A spraying drone's side beams are hollow and carry its cables, and both mouths of each hollow must be closed against spray and chafing. The hollow is 17.5 mm wide and 35 high with 2 mm corner radii. Measured from its centre, a power loom of 11 mm passes 7 mm below and, in one of the two beams, a thinner loom of 6 mm passes 9 mm above. The looms are drawn through with their plugs already fitted, so the closure goes on afterwards. It has to stay in place by itself under vibration and daily hosing, at 0 to 45 °C. We need 80,000 a year.

The plugs won't pass through an 11 or 6 mm hole, so each hole has a slit, a plain cut of no width, to the nearest short edge. The bung opens there and closes round the finished loom.

The outline is 18.1 x 35.6 mm, 0.6 more than the hollow each way. That squeeze holds the bung without glue, and all of it presses the slits shut, because they take no rubber away. With slits 0.6 mm wide nothing of it would be left across the width: 18.1 - 0.6 is 17.5 mm of rubber, the hollow's own width, so they would only just close. EPDM stands water and weather.

Every edge runs straight through the 6 mm thickness, so a steel-rule die cuts the whole part from sheet in one stroke, each slit with a single rule. It couldn't cut slits 0.6 mm wide: a rule is itself about 0.7 mm thick, and so thin a strip can't be cleared from between two of them. The model shows each slit as a hairline 0.02 mm wide, which stands for one rule in the die. Between the two holes 7.5 mm of rubber remains, and 3.5 mm beside the larger one.

One part serves all four mouths. The price is an empty 6 mm hole at both ends of the beam that has no second loom, where some water can enter. That misses the need to close every mouth, so a 20 mm length of 6 mm EPDM cord must go into each of these two holes in the loom's place, before the bung is pressed in. The squeeze then grips it. The model below lacks the cord.

The part in build123d (millimetres):

```python
"""Duct bung."""

import math
from build123d import *

WALL = 2.5
BUNG_SLIT = 0.02  # a hairline for a plain cut by one rule; the bungs are closed round finished looms, and their seats press the slits shut
BEAM_WIDTH = 27
BEAM_HEIGHT = 40
BEAM_THICK_WALL = 7
DUCT_BUNG_T = 6
DUCT_PRESS = 0.6
DUCT_LOOM, DUCT_TRUNK = (-7, 11), (9, 6)  # height above the middle and bore


def rect(x0, x1, y0, y1, r=0):
    with BuildSketch() as sketch:
        with Locations(((x0 + x1) / 2, (y0 + y1) / 2)):
            RectangleRounded(abs(x1 - x0), abs(y1 - y0), r) if r else Rectangle(abs(x1 - x0), abs(y1 - y0))
    return sketch.sketch


def disc(d, at=(0, 0)):
    with BuildSketch() as sketch:
        with Locations(at):
            Circle(d / 2)
    return sketch.sketch


def outline(corners, r=0):
    """A polygon with its corners rounded by r, or by a corner's own third number."""
    with BuildSketch() as sketch:
        Polygon(*[c[:2] for c in corners], align=None)
        for corner in corners:
            if radius := corner[2] if len(corner) > 2 else r:
                fillet(sketch.vertices().sort_by_distance((*corner[:2], 0))[0], radius)
    return sketch.sketch


def across_x(corners):
    """The corners of a right half, and their mirror images."""
    return [*corners, *[(-c[0], *c[1:]) for c in reversed(corners)]]


def prism(sketch, z0, z1, draft=0, at=Plane.XY):
    """A sketch extruded from z0 to z1 of a plane, narrowing by draft on the way."""
    solid = Solid.extrude(sketch.face(), (0, 0, z1 - z0))
    if draft:
        solid = solid.draft(solid.faces().sort_by(Axis.Z)[1:-1], Plane((0, 0, 0), z_dir=(0, 0, z1 - z0)), draft)
    return (at.location if isinstance(at, Plane) else at) * Pos(0, 0, z0) * solid


def pad(sketch, z0, z1, draft=0, at=Plane.XY, mode=Mode.ADD):
    add(prism(sketch, z0, z1, draft, at), mode=mode)


def pocket(sketch, z0, z1, draft=0, at=Plane.XY):
    pad(sketch, z0, z1, draft, at, Mode.SUBTRACT)


def beam_duct(side):
    """The hollow of a beam in x and z: its outer wall is thick, for threads."""
    return -side * (BEAM_WIDTH / 2 - WALL), side * (BEAM_WIDTH / 2 - BEAM_THICK_WALL), WALL - BEAM_HEIGHT / 2, BEAM_HEIGHT / 2 - WALL


def duct_bung_corners():
    x0, x1, z0, z1 = beam_duct(1)
    return across_x([((x1 - x0 + DUCT_PRESS) / 2, k * (z1 - z0 + DUCT_PRESS) / 2, 2) for k in (-1, 1)])


with BuildPart() as bung:
    pad(outline(duct_bung_corners()), 0, DUCT_BUNG_T)
    for y, d in (DUCT_LOOM, DUCT_TRUNK):
        pocket(disc(d, (0, y)), 0, DUCT_BUNG_T)
        pocket(rect(-BUNG_SLIT / 2, BUNG_SLIT / 2, y, math.copysign(BEAM_HEIGHT, y)), 0, DUCT_BUNG_T)

result = bung.part
```
